A sample module of 4 to 5 kg drops into a thermal cycler, then slides 10.7 mm forward into its plug with 40 N. Design what receives it, keeps spills off mains wiring below, and guides cooling air. Height 0 is the module's resting plane; y runs back from its front stop.

- Module: two runners, 178 long, outer faces x ±97; fins x ±83, height 1.5 to 43, from y 33. Two toes, 20 x 2.5, pass forward at x ±70, height 48 to 50.5. Plug 80 wide, from height 55.6.
- Blower at x -22, y -64: M4 at (-74, -14) and (30, -116), inlet below, outlet 71 wide facing the fins.
- Driver board at height 54: screws x ±97, y -76 and -20.
- Lock pivots: 7 mm spacers at y 186, height 20. Its spring catches snap at x ±93 to 96, y 230, height 32.
- Chassis: M4 at x ±105, y -94, height -3; and x 0, ±105, y 238, height -7.5.
- Housing: its top fills the rear corners of the side walls, from y 236 back and height 55 up.
- Cables: tied below at x ±110, y -36, height -3.

3,000 a year, flame-retardant.

So many supports at different heights suit one moulding, in PC-ABS V0. It is an open box with a 3 mm floor that stays closed under the module, and a shelf in front for the blower with a 90 mm inlet hole.

Rails 3 mm high leave the runners 0.3 mm a side. The front wall stops the module when locked, and ribs at y 188.7 stop it when released. The same ribs carry 5 mm noses for the lock's catches. The toes enter slots of 22 x 4 mm.

The blower's outlet is 71 mm wide and the fins 166 mm, so the air passes a 72 x 26 mm window and then six vanes that fan outward. They end about 2 mm before the fins.

Four hollow posts hold the driver board. Gussets join the shelf to the front wall, so that the module's weight reaches the front chassis screws. Walls taper from 3.5 to 2 mm for draft; slides form the window, slots and 7.3 mm pivot bores. Two more, from the open rear, form the backs of the ribs, which the noses overhang by 3 mm.

The part in CadQuery (millimetres):

```python
"""Bay. The module's resting plane, height 0 in the brief, is z 100 here; its front stop, y 0 in the brief, is y -28."""

from math import atan2, cos, degrees, dist, radians, sin, tan
import cadquery as cq

SIDES, FAR = (1, -1), 320


def pairs(x, *ys):
    """Places on both sides of the middle plane."""
    return [(s * x, y) for y in ys for s in SIDES]


def slope(degrees):
    return tan(radians(degrees))


WALL = 3
REAR = 230
CHASSIS_FRONT = -133
BAY_HALF, BAY_FRONT, BAY_Z, SILL_Z, BAY_NOTCH = 116.5, -28, 100, 92.5, (208, 155)
SILL_SCREWS, SHELF_SCREWS, SHELF_TIE = [(x, 210) for x in (-105, 0, 105)], pairs(105, -122), (110, -64)
BLOWER_AT, BLOWER_HOLES = (-22, -92), [(-52, 50), (52, -52)]
VANES = [((7, -26), (16.5, 2)), ((21.5, -26), (47, 2)), ((38, -23.5), (83, 2))]  # from the blower to the fins
BOARD_Z = 154
PLUG_WAYS = 15
PLUG_PITCH = 5.08
PLUG_W = PLUG_WAYS * PLUG_PITCH + 4
DRIVER_SCREWS = pairs(97, -104, -48)
LOCK_PIVOT = (158, 120)
LOCK_BORE = 7.3
LOCK_SWING = 36
LOCK_REACH, LOCK_RISE, HOOK_LEAN = 38, 18, 20  # locked pin from the pivot; the hook's face ends 5 degrees from dead centre
HOOK_R = LOCK_REACH * cos(radians(HOOK_LEAN)) + LOCK_RISE * sin(radians(HOOK_LEAN))
LOCK_STROKE = HOOK_R / cos(radians(LOCK_SWING - HOOK_LEAN)) + LOCK_RISE * slope(LOCK_SWING - HOOK_LEAN) - LOCK_REACH
TOE_X = 70
TOE_W = 20
DETENT_X, DETENT_NOSE = 93, (201.8, 132.4)
SINK_TOP = 148
PLATE_T = 2.5
PLATE_TOP = SINK_TOP + PLATE_T
RUNNER_L = 178


def across(axis, at):
    """The workplane that crosses an axis at a distance from the origin."""
    origin = tuple(at if a == axis else 0 for a in "XYZ")
    return cq.Workplane({"X": "YZ", "Y": "XZ", "Z": "XY"}[axis], origin=origin)


def prism(axis, start, end, points):
    """A list of corners, extruded along an axis."""
    way = -1 if axis == "Y" else 1
    return across(axis, start).polyline(points).close().extrude(way * (end - start))


def pad(size, z0, z1, at=(0, 0), draft=0, axis="Z"):
    """A rectangle from z0 to z1, narrowing by its draft."""
    less = 2 * abs(z1 - z0) * slope(draft)
    base = across(axis, z0).center(*at).rect(*size).val()
    top = across(axis, z1).center(*at).rect(size[0] - less, size[1] - less).val()
    return cq.Workplane(obj=cq.Solid.makeLoft([base, top], True))


def turned(profile, places=((0, 0),), axis="Z"):
    """A profile of radii and heights, revolved at each place."""
    solid = cq.Workplane("XZ").polyline(profile).close().revolve(360, (0, 0, 0), (0, 1, 0)).val()
    return across(axis, 0).pushPoints(places).eachpoint(lambda loc: solid.moved(loc), True)


def pins(d, z0, z1, places=((0, 0),), draft=0, axis="Z"):
    end = d / 2 - abs(z1 - z0) * slope(draft)
    return turned([(0, z0), (d / 2, z0), (end, z1), (0, z1)], places, axis)


def beside(line, z):
    """The area between a line and the height z."""
    return [*line, (line[-1][0], z), (line[0][0], z)]


def vane(start, end, z, t):
    """The outline of a vane of thickness t at the height z."""
    (x0, y0), (x1, y1) = start, end
    middle = ((x0 + x1) / 2, (y0 + y1) / 2, z)
    angle = degrees(atan2(y1 - y0, x1 - x0))
    return cq.Workplane("XY", origin=middle).slot2D(dist(start, end) + t, t, angle).val()


under, (y, z) = BAY_Z - WALL, DETENT_NOSE
stop = BAY_FRONT + RUNNER_L + LOCK_STROKE

body = pad((2 * BAY_HALF + 7, 256.5), under, 177.5, (0, BAY_FRONT + 124.75), draft=0.55)
body = body.cut(pad((2 * BAY_HALF, FAR), BAY_Z, 180, (0, BAY_FRONT + FAR / 2), draft=-0.55))

# shelf for the blower
shelf = across("Z", under).center(0, BAY_FRONT - 64).rect(2 * BAY_HALF, 126).extrude(WALL)
body = body.union(shelf)
body = body.union(prism("X", 0, BAY_HALF - 0.5, [
    (222, BAY_Z), (222, under), (227, under), (227.2, SILL_Z), (REAR - 0.5, SILL_Z), (REAR - 0.7, BAY_Z)]))

# guide rail
body = body.union(prism("Y", BAY_FRONT - 1, 150, [
    (97.3, BAY_Z), (99.8, BAY_Z), (99.5, BAY_Z + 3), (98, BAY_Z + 3)]))

# gusset that carries the module's weight to the chassis leg
gusset = prism("X", 0, FAR, beside([(CHASSIS_FRONT, BAY_Z + 8), (BAY_FRONT - 1, BAY_Z + 35)], BAY_Z))
gusset = gusset.intersect(
    pad((2.8, 104), BAY_Z, BAY_Z + 35, (BAY_HALF - 1.5, CHASSIS_FRONT + 52), draft=0.6))
body = body.union(gusset)

# rib that stops the module and carries the detent's nose
rib = prism("X", 0, FAR, [(stop, BAY_Z), (y - 1, BAY_Z), (y - 0.5, z + 2), (stop + 0.3, 112)])
rib = rib.intersect(pad((3.6, 100), BAY_Z, z + 5, (DETENT_X + 1.5, y), draft=0.8))
body = body.union(rib)
body = body.union(pins(5, DETENT_X, DETENT_X + 3, [DETENT_NOSE], axis="X"))

# they spread the blower's jet over all the fins
for start, end in VANES:
    sections = [vane(start, end, BAY_Z + high, t) for high, t in ((0, 2.2), (38, 1.4))]
    body = body.union(cq.Workplane(obj=cq.Solid.makeLoft(sections, True)))

body = body.cut(pins(LOCK_BORE, BAY_HALF - 1, FAR, [LOCK_PIVOT], axis="X"))

# both sides
half = cq.Workplane("XY").box(FAR, 2 * FAR, FAR, centered=(False, True, False))
body = body.intersect(half).mirror("YZ", union=True)

# air window and toe slots
body = body.cut(pad((72, 26), BAY_FRONT + 1, -190, (0, BAY_Z + 16), draft=-0.6, axis="Y"))
for place in pairs(TOE_X, PLATE_TOP - 1.8):
    body = body.cut(pad((TOE_W + 2, 4), BAY_FRONT + 1, -190, place, draft=-0.6, axis="Y"))

body = body.cut(pad((FAR, 40), BAY_NOTCH[1], 180, (0, BAY_NOTCH[0] + 20), draft=-1))
body = body.cut(pad((PLUG_W + 6, 12), BOARD_Z, 180, (0, BAY_FRONT), draft=-2))  # socket

# screws and blower
body = body.union(pins(14, under, SILL_Z, SILL_SCREWS, 2))
body = body.cut(pins(9.5, BAY_Z, SILL_Z + 3, SILL_SCREWS, 2))
body = body.cut(pins(4.5, SILL_Z, BAY_Z, SILL_SCREWS + SHELF_SCREWS
                     + pairs(SHELF_TIE[0], SHELF_TIE[1] - 4, SHELF_TIE[1] + 4)))
body = body.cut(pins(90, under, BAY_Z, [BLOWER_AT]))
body = body.cut(pins(4.5, under, BAY_Z, [(BLOWER_AT[0] + u, BLOWER_AT[1] + v) for u, v in BLOWER_HOLES]))

# posts for the driver board
body = body.union(turned([
    (0, under), (9.5, under), (7, BOARD_Z - 9), (3.2, BOARD_Z - 7), (3.1, BOARD_Z), (0, BOARD_Z)], DRIVER_SCREWS))
body = body.cut(pins(14, under, BOARD_Z - 11, DRIVER_SCREWS, 3))
body = body.cut(pins(2.4, BOARD_Z, BOARD_Z - 11, DRIVER_SCREWS, 0.6))

result = body
```
